- Central structure of a 25 kg spraying quadcopter; 2,000 a year. Datum: centre, at arm-axis height; nose −y, z up.
- Four arms at 45° to the nose: octagonal tubes 40 wide, 35 high, corners cut 9, inner ends at radius 82, drilled vertically 4.2 at 98 and 130. Each lifts 150 N at radius 696.5.
- Four leg flanges at z −44, M4 screws at x ±84.3, y ±48 and ±76; x ±106.3, y ±42 and ±82. About 17 kg hangs there.
- Power board, 104 square: underside z −33, screws (±46, ±24).
- Deck: z 34, screws at radius 86 above the arms.
- Canopy: rim 273 x 336, sealing face z 25; M3 screws at radius 144 above the arms, z 31.
- Nose camera: z 10, lead hole 14, screws x ±24.
- Floor: M16 glands (±14, −40); loom hole 14 at (−94, 0).
- Satellite receiver's lead, from a mast on the front right arm: grommet hole 8 in the side wall at (−85, −139), z 0, parallel to that arm and 38 from its axis.
- Hosed down daily.

Four arm sockets, a sealed floor and many screw points in one piece call for injection moulding. PA6-GF30 gives the stiffness.

The walls are 3 mm. Each socket runs from radius 82 to 158. At its mouth the arm brings 150 N x 0.5385 m = 81 N m. The pressure centres are about 51 mm apart, the outer one 13 mm inside the mouth. That makes 150 N x 0.602 m / 0.051 m = 1.8 kN at the outer end and 1.6 kN at the inner. Four parallel lands, 8 mm wide, hold the arm with 0.3 mm of play, while the rest of the socket has draft for its slide. The arm bolts draw the lands onto the tube.

A central well ties the four tunnels together and holds the power board on short posts. Rib grids stiffen the floor at front and rear, and pockets from below keep the thick places near the tunnels thin. The cores above the leg screws at x ±106.3, y ±82 run 26 mm up and end 2.5 mm from the arm sockets. At 29 mm they would leave 0.4 mm, a wall that may not fill and could let water in.

Posts above the tunnels take the deck and canopy screws. The arm bolt holes and the camera's holes lie across the draw or the slides, so they are drilled in a jig afterwards.

The part in CadQuery (millimetres):

```python
"""Body."""

import math
import cadquery as cq

ARM_Z = 455
ARMS = {"front left": (-45, 25, -1), "rear left": (45, -59, 1), "rear right": (135, 24, -1), "front right": (225, -23, 1)}
WALL = 3
DRAFT = 1
CORE_DRAFT = 0.6
INSIDE_R, RIB_R = WALL / 2, 0.8  # inside corners of mouldings: between walls, and among ribs
CLEAR = {3: 3.4, 4: 4.5, 5: 5.5, 6: 6.6}
PILOT = 2.3
BODY_PLAN = [(124, 38), (138, 86), (56, 168)]
BODY_CORNER = 7
BODY_BOTTOM, BODY_KNEE, BODY_RIM, BODY_BEVEL = -44, -30, 25, 10
SOCKET_FROM, SOCKET_MOUTH, TUNNEL_W, TUNNEL_TOP = 82, 158, 49, 21
ARM_BOLTS = (98, 130)
TUNNEL_POCKETS, POCKET_W = [(82, 112), (114, 144)], 42
BEVEL_SLOTS, BEVEL_SLOT_PITCH = (146, 154), 8
NOSE_RIBS, NOSE_RIB_Y = 11, 164
GRID_Y, GRID_TOP, GRID_CELL, RIB = 118, -20, (22, 16), 2
WELL, WELL_TOP, WELL_WALL, BAY_RIB_Y = 75, 9, 3.6, 22
BOARD_Z = -33
BOARD_HOLES = (92, 48)
DECK_POST_R = 86
DECK_Z = 34
CANOPY_SCREW_R, CANOPY_SEAT = 144, 31
LEAD_HOLES = [(14, -40), (-14, -40)]
LOOM_HOLE = (-94, 0)
GROMMET_HOLE = 14
GLAND_HOLE = 16.3
MAST_LEAD_Y, SMALL_GROMMET_HOLE = 38, 8
CAMERA_Z = 10
CAMERA_SCREW_X = 24
CAMERA_HOLE = 14
INNER_W, INNER_H, INNER_CUT = 40, 35, 9
INNER_WALL = 1.6
SOCKET_PLAY, LAND_W = 0.3, 8  # for a profile that is sized to +-0.15
TRACK = 500
FOAM_D = 38
LEG_Y = 62
LEG_SPLAY = 20
LEG_TOP = (ARM_Z + BODY_BOTTOM - FOAM_D / 2) / math.cos(math.radians(LEG_SPLAY))
LEG_TOP_X = TRACK / 2 - LEG_TOP * math.sin(math.radians(LEG_SPLAY))
FLANGE_SCREWS = [(-23, -14), (-23, 14), (-1, -20), (-1, 20)]
Z = cq.Vector(0, 0, 1)


def lean(angle, length=1):
    return length * math.tan(math.radians(angle))


def pegs(points, z, d, length, draft=0):
    """Round bosses or holes that start at z with diameter d and narrow by their draft. A negative length goes down."""
    way, height = cq.Vector(0, 0, math.copysign(1, length)), abs(length)
    if draft:
        peg = cq.Solid.makeCone(d / 2, d / 2 - lean(draft, height), height, cq.Vector(0, 0, 0), way)
    else:
        peg = cq.Solid.makeCylinder(d / 2, height, cq.Vector(0, 0, 0), way)
    return cq.Workplane("XY", origin=(0, 0, z)).pushPoints(points).eachpoint(lambda at: peg.moved(at), True)


def block(x0, x1, y0, y1, z0, z1, draft=DRAFT):
    """A rectangular pad, rib or pocket that starts at z0 and narrows toward z1."""
    base = cq.Plane(((x0 + x1) / 2, (y0 + y1) / 2, z0), (1, 0, 0), (0, 0, z1 - z0))
    return cq.Workplane(base).rect(x1 - x0, y1 - y0).extrude(abs(z1 - z0), taper=draft)


def on_arms(part):
    """The same part at each of the four arms."""
    return part.newObject([part.val().moved(cq.Location((0, 0, 0), (0, 0, 1), angle)) for angle, *_ in ARMS.values()])


def arm_points(r):
    """The points on the four arms at the radius r."""
    return [(r * math.cos(math.radians(angle)), r * math.sin(math.radians(angle))) for angle, *_ in ARMS.values()]


def inset(points, by):
    """An anticlockwise polygon with its sides moved inward."""
    corners, moved = [cq.Vector(p) for p in points], []
    for before, here, after in zip(corners[-1:] + corners[:-1], corners, corners[1:] + corners[:1]):
        m, n = Z.cross(here - before).normalized(), Z.cross(after - here).normalized()
        moved.append((here + (m + n) * (by / (1 + m.dot(n)))).toTuple()[:2])
    return moved


def blended(points, reach):
    """A polygon whose corners are blended over reach."""
    corners, edges = [cq.Vector(p) for p in points], []
    for before, here, after in zip(corners[-1:] + corners[:-1], corners, corners[1:] + corners[:1]):
        back, on = (before - here).normalized() * reach, (after - here).normalized() * reach
        edges += [cq.Edge.makeBezier([here + back, here, here + on]), cq.Edge.makeLine(here + on, after - on)]
    return cq.Wire.assembleEdges(edges)


def plan(z, inward=0):
    half = BODY_PLAN + [(-x, y) for x, y in reversed(BODY_PLAN)]
    return blended([(x, y, z) for x, y in inset(half + [(-x, -y) for x, y in half], inward)], BODY_CORNER)


def octagon(grow=0):
    """The inner arm's outline, grown all round."""
    w, h = INNER_W / 2, INNER_H / 2
    half = [(w - INNER_CUT, -h), (w, INNER_CUT - h), (w, h - INNER_CUT), (w - INNER_CUT, h)]
    return inset(half + [(-y, -z) for y, z in half], -grow)


def octagon_bar(x0, x1, grow, draft=0, corner=INSIDE_R):
    """That outline from x0 to x1, widening by its draft."""
    ends = [(x0, grow), (x1, grow + lean(draft, abs(x1 - x0)))]
    outlines = [cq.Wire.makePolygon([cq.Vector(x, y, z) for y, z in octagon(g)], close=True) for x, g in ends]
    return cq.Workplane(obj=cq.Solid.makeLoft([outline.fillet2D(corner, outline.Vertices()) for outline in outlines], True))


def inside_corners(pocket, mouth):
    """The edges of a pocket that leave sharp inside corners in a moulding. The pocket is open at the height mouth."""
    solid, edges = pocket.val(), []
    for edge in solid.Edges():
        faces = [face for face in edge.ancestors(solid, "Face").Faces() if abs(face.Center().z - mouth) > 0.01]
        if len(faces) == 2:
            middle = edge.positionAt(0.5)
            m, n = [face.normalAt(middle) for face in faces]
            if m.cross(n).Length > 0.3 and not solid.isInside(middle + (m - n) * 0.01):
                edges.append(edge)
    return pocket.newObject(edges)


def arm_socket(floor, mouth, through):
    """The room for an inner arm: a drafted socket with four parallel lands, and the loom's way through its floor. The screws draw the lands onto the arm."""
    y, z = (INNER_W + LAND_W + SOCKET_PLAY) / 2, (INNER_H + LAND_W + SOCKET_PLAY) / 2
    lands = (
        cq.Workplane("YZ", origin=(floor, 0, 0))
        .pushPoints([(-y, 0), (y, 0), (0, -z), (0, z)])
        .rect(LAND_W, LAND_W)
        .extrude(mouth - floor)
    )
    return (
        octagon_bar(floor, mouth, SOCKET_PLAY / 2 + 0.1, CORE_DRAFT)
        .cut(lands)
        .union(octagon_bar(floor, through, -INNER_WALL, -DRAFT))
    )


LEG_INSERTS = [(s * (LEG_TOP_X + x), leg + y) for s in (1, -1) for leg in (-LEG_Y, LEG_Y) for x, y in FLANGE_SCREWS]
OUTER_INSERTS = [(x, y) for x, y in LEG_INSERTS if abs(y) > LEG_Y]
INNER_INSERTS = [(x, y) for x, y in LEG_INSERTS if abs(y) < LEG_Y]
BOARD_SCREWS = [(x * BOARD_HOLES[0] / 2, y * BOARD_HOLES[1] / 2) for x in (-1, 1) for y in (-1, 1)]
NOSE = cq.Plane((0, lean(DRAFT, BODY_RIM - CAMERA_Z) - BODY_PLAN[2][1], CAMERA_Z), (1, 0, 0), (0, -1, -lean(DRAFT)))


def tub(wall):
    knee = lean(DRAFT, BODY_RIM - BODY_KNEE)
    outlines = [plan(BODY_BOTTOM + wall, knee + BODY_BEVEL + wall / 2), plan(BODY_KNEE + wall / 3, knee + wall), plan(BODY_RIM, wall)]
    return cq.Workplane(obj=cq.Solid.makeLoft(outlines, True))


def mast_lead_hole(length):
    return (
        cq.Workplane("YZ", origin=(SOCKET_MOUTH - 2 * WALL, MAST_LEAD_Y, 0))
        .circle(SMALL_GROMMET_HOLE / 2)
        .extrude(length)
        .rotate((0, 0, 0), (0, 0, 1), ARMS["front right"][0])
    )


def make_body():
    """One moulding: a tub, four arm tunnels, a central well whose walls tie the tunnels together, and rib grids underneath."""
    floor, ring = BODY_BOTTOM + 1, WELL + WELL_WALL / 2
    grid_w, grid_l = (3 * (size + RIB) / 2 + RIB for size in GRID_CELL)

    tunnel = (
        block(WELL, SOCKET_MOUTH + 2, -TUNNEL_W / 2, TUNNEL_W / 2, floor, TUNNEL_TOP)
        .faces(">Z")
        .edges("|X")
        .chamfer(INNER_CUT + 1)
    )
    ribs = (
        block(-grid_w, grid_w, GRID_Y - grid_l, GRID_Y + grid_l, floor, GRID_TOP)
        .union(block(-WALL / 2, WALL / 2, WELL, BODY_PLAN[2][1], floor, GRID_TOP - 2))
    )
    for y in (-BAY_RIB_Y, BAY_RIB_Y):
        ribs = ribs.union(block(WELL, BODY_PLAN[1][0], y - WALL / 2, y + WALL / 2, floor, GRID_TOP))
    inside = (
        on_arms(tunnel)
        .combine()
        .union(block(-ring, ring, -ring, ring, floor, WELL_TOP, CORE_DRAFT))
        .union(ribs)
        .union(ribs.rotate((0, 0, 0), (0, 0, 1), 180))
        .intersect(tub(WALL / 2))
    )

    deep = BODY_RIM - BODY_BOTTOM - WALL
    sides, corners = (half + lean(CORE_DRAFT, deep) for half in (ring - WELL_WALL, SOCKET_FROM - WALL - 1))
    well = (
        block(-sides, sides, -sides, sides, BODY_RIM, BODY_RIM - deep, CORE_DRAFT)
        .intersect(block(-corners, corners, -corners, corners, BODY_RIM, BODY_RIM - deep, CORE_DRAFT).rotate((0, 0, 0), (0, 0, 1), 45))
        .cut(pegs(BOARD_SCREWS, floor, 7.5, BOARD_Z - floor, DRAFT))
    )
    well = inside_corners(well, BODY_RIM).fillet(INSIDE_R)

    cell = (
        block(-GRID_CELL[0] / 2, GRID_CELL[0] / 2, -GRID_CELL[1] / 2, GRID_CELL[1] / 2, BODY_BOTTOM, GRID_TOP - WALL, CORE_DRAFT)
        .edges("not <Z")
        .fillet(RIB_R)
    )
    cells = (
        cq.Workplane("XY", origin=(0, GRID_Y, 0))
        .rarray(GRID_CELL[0] + RIB, GRID_CELL[1] + RIB, 3, 3)
        .eachpoint(lambda at: cell.val().moved(at), True)
    )

    coring = (
        cq.Workplane("XY", origin=(sum(BEVEL_SLOTS) / 2, 0, BODY_BOTTOM))
        .rarray(1, BEVEL_SLOT_PITCH, 1, 5)
        .rect(BEVEL_SLOTS[1] - BEVEL_SLOTS[0], 6)
        .extrude(-BODY_BOTTOM, taper=CORE_DRAFT)
    )
    for a, b in TUNNEL_POCKETS:
        coring = coring.union(block(a, b, -POCKET_W / 2, POCKET_W / 2, BODY_BOTTOM, 0, CORE_DRAFT))
    coring = coring.cut(octagon_bar(WELL, SOCKET_MOUTH, WALL + 0.5, corner=INSIDE_R + WALL))
    coring = inside_corners(coring, BODY_BOTTOM).fillet(RIB_R)

    pockets = (
        on_arms(coring)
        .combine()
        .cut(pegs(OUTER_INSERTS, BODY_BOTTOM, 9.6, -BODY_BOTTOM, -CORE_DRAFT))
        .union(cells)
        .union(cells.rotate((0, 0, 0), (0, 0, 1), 180))
    )

    room = tub(WALL).cut(inside)
    room = inside_corners(room, BODY_RIM).fillet(INSIDE_R)
    room = room.cut(pegs(INNER_INSERTS, floor, 10, 11, DRAFT))

    nose_ribs = (
        cq.Workplane(cq.Plane((0, 0, BODY_KNEE), (1, 0, 0), (0, 0, -1)))
        .rarray(BEVEL_SLOT_PITCH, 2 * NOSE_RIB_Y - BODY_BEVEL, NOSE_RIBS, 2)
        .rect(RIB, BODY_BEVEL)
        .extrude(BODY_KNEE - floor, taper=DRAFT)
    )
    camera_holes = (
        cq.Workplane(NOSE)
        .workplane(offset=1)
        .circle(CAMERA_HOLE / 2)
        .pushPoints([(CAMERA_SCREW_X, 0), (-CAMERA_SCREW_X, 0)])
        .circle(CLEAR[3] / 2)
        .extrude(-(WALL + 2))
    )
    return (
        tub(0)
        .union(nose_ribs)
        .cut(room)
        .cut(well)
        .cut(on_arms(arm_socket(SOCKET_FROM, SOCKET_MOUTH + 2, WELL + 2)))
        .union(pegs(arm_points(CANOPY_SCREW_R), TUNNEL_TOP, 9, CANOPY_SEAT - TUNNEL_TOP, DRAFT))
        .union(pegs(arm_points(DECK_POST_R), TUNNEL_TOP, 7.5, DECK_Z - TUNNEL_TOP, DRAFT))
        .cut(pegs(arm_points(CANOPY_SCREW_R), CANOPY_SEAT, 4, -8))
        .cut(pegs(arm_points(DECK_POST_R), DECK_Z, PILOT, -13))
        .cut(pegs([p for r in ARM_BOLTS for p in arm_points(r)], TUNNEL_TOP, CLEAR[4], -(2 * TUNNEL_TOP + 1)))
        .cut(pegs(LEG_INSERTS, BODY_BOTTOM, 5, 9.5))
        .cut(pegs([(x, y) for x, y in OUTER_INSERTS if abs(x) > 100], BODY_BOTTOM, 4.6, 26, CORE_DRAFT))
        .cut(pegs([(x, y) for x, y in OUTER_INSERTS if abs(x) <= 100], BODY_BOTTOM, 4.6, 23, CORE_DRAFT))
        .cut(pegs(BOARD_SCREWS, BOARD_Z, PILOT, -8.5))
        .cut(pegs(LEAD_HOLES, BODY_BOTTOM, GLAND_HOLE, WALL))
        .cut(pegs([LOOM_HOLE], BODY_BOTTOM, GROMMET_HOLE, WALL))
        .cut(mast_lead_hole(10))
        .cut(camera_holes)
        .cut(pockets)
    )


result = make_body()
```
